This flange joins a robot joint's reducer to the next link; 1,500 a year. It carries 157 N m peak torque and about 117 N m of bending. Datum: the face where the next link seats.

- Next link: spigot Ø98.98, 13.5 long, bored Ø86, with ten radial M4 threads 9.7 from the datum, the first at 18°. A Ø2 pin stands out 3 mm at 0°, radius 52.
- Reducer: output face at 19, centred on Ø85 over 2 mm, twelve M4 threads on Ø77, the first at 0°.
- Housing: Ø114 outside, bore Ø110.5, starts at 15.
- Between 5 and 13.5 sits a rubber seal ring, then a 1.5 mm PTFE ring, both for a Ø109.6 seat. The seal's lip needs room down to Ø108.2 from 11.5 to 13.5.
- A Ø14.99 cable tube ends at 14.8; its Ø12 bore stays open.

Nothing may stand outside Ø114. Splashes reach the outside.

All the faces that matter share one axis, so I turn the flange from 6061-T6 bar and drill it. The bare alloy stands splashes.

It is a cup with a 5 mm web. On one side a Ø99 socket, 14 mm deep, takes the spigot with 0.02 mm of play. Ten countersunk radial screws draw the two together and clamp by friction. Their heads lie below the Ø109.6 seat, so the rubber ring hides them and no rim stands out. The wall there is 5.3 mm.

On the other side a rim 2 mm high centres on the reducer's Ø85. Twelve M4 through the web hold 12 × 4,000 N × 0.12 × 0.0385 m = 222 N m by friction, above the 157 N m peak.

A band 5 mm wide at Ø114 continues the housing's outside and stops the seal ring. A groove 0.7 mm deep gives the lip its room, at the ten radial screws too: with heads at radius 54.6, just below the Ø109.6 seat, they would stand 0.5 mm above its floor. So their seats lie 0.7 mm deeper, at radius 53.9, which puts the heads 0.2 mm below the floor. Above its cone each seat runs out straight at Ø9 and spares the band by 0.2 mm. The screws are M4 × 10 and reach 5.6 mm into the spigot; 12 mm ones would touch the heads of the reducer's screws. The cable tube presses into a Ø14.95 seat, against a 0.8 mm step that leaves the Ø12 way open.

The part in CadQuery (millimetres):

```python
"""Large output flange. The face where the next link seats is at z = -77, and z runs from there toward the reducer."""

import cadquery as cq

r, out = 57, 77  # barrel; output face along -z
band, ring, ring_r = 5, 8.5, 54.8  # the flange's bare band; the trim ring's width and seat
spigot_r, spigot = 49.5, 13.5  # coupling spigot
m, radial_n, radial_at, radial_r = 4, 10, 9.7, 54.6  # coupling screws
pin, pin_out, pin_r = 2, 3, 52  # clocking pin
gear_r, gear_front = 55, -58  # reducer's rim and face
spline_r = 42.5  # its inside
gear_n, output_r = 12, 38.5  # its screws
tube_r, way_r = 7.5, 6  # cable tube

REGISTER = 2
LEAD_IN = 0.5
EDGE = 0.3
LIP_ROOM, LIP_ROOM_WIDE = 0.7, 2  # the flange's groove that the bent lip leans into
TUBE_STOP = 0.8
TUBE_SLIP = 0.005
TUBE_PRESS = 0.02
CLEAR = 4.5
HEAD = 2.24 * m  # ISO 10642

ring_at = band - out
web = spigot + 0.5 - out
neck_r, seat_r = gear_r - 0.2, tube_r - TUBE_SLIP - TUBE_PRESS
register_at = gear_front + REGISTER

output_flange_outline = [
    (spigot_r, -out + LEAD_IN),
    (spigot_r + LEAD_IN, -out),
    (r - EDGE, -out),
    (r, -out + EDGE),
    (r, ring_at),
    (ring_r, ring_at),
    (neck_r, register_at - LEAD_IN),
    (neck_r - LEAD_IN, register_at),
    (spline_r + LEAD_IN, register_at),
    (spline_r, register_at - LEAD_IN),
    (spline_r, gear_front),
    (seat_r + EDGE, gear_front),
    (seat_r, gear_front - EDGE),
    (seat_r, web + TUBE_STOP),
    (way_r, web + TUBE_STOP),
    (way_r, web),
    (spigot_r, web),
]
output_flange = (
    cq.Workplane("XZ")
    .polyline(output_flange_outline)
    .close()
    .revolve(360, (0, 0, 0), (0, 1, 0))
)

lip_room = (
    cq.Workplane("XY", origin=(0, 0, ring_at + ring - LIP_ROOM_WIDE))
    .circle(r)
    .circle(ring_r - LIP_ROOM)
    .extrude(LIP_ROOM_WIDE)
)
output_flange = output_flange.cut(lip_room)

# The coupling screws' heads are sunk below the lip's groove, so these screws are M4 x 10.
head_at = radial_r - LIP_ROOM
screw_hole = (
    cq.Workplane("XZ", origin=(0, 0, radial_at - out))
    .polyline([
        (spigot_r - 0.5, 0),
        (spigot_r - 0.5, CLEAR / 2),
        (head_at - (HEAD - CLEAR) / 2, CLEAR / 2),
        (head_at, HEAD / 2),
        (head_at + 1, HEAD / 2),  # straight above the head, to spare the band beside it
        (head_at + 1, 0),
    ])
    .close()
    .revolve(360, (0, 0, 0), (1, 0, 0))
)
for k in range(radial_n):
    output_flange = output_flange.cut(
        screw_hole.rotate((0, 0, 0), (0, 0, 1), 360 * (k + 0.5) / radial_n)
    )

pin_clearance = (
    cq.Workplane("XY", origin=(pin_r, 0, -out))
    .circle((pin + 0.2) / 2)
    .extrude(pin_out + 0.3)
)
output_screw_holes = (
    cq.Workplane("XY", origin=(0, 0, web))
    .polarArray(output_r, 0, 360, gear_n)
    .circle(CLEAR / 2)
    .extrude(gear_front - web)
)

result = output_flange.cut(pin_clearance).cut(output_screw_holes)
```
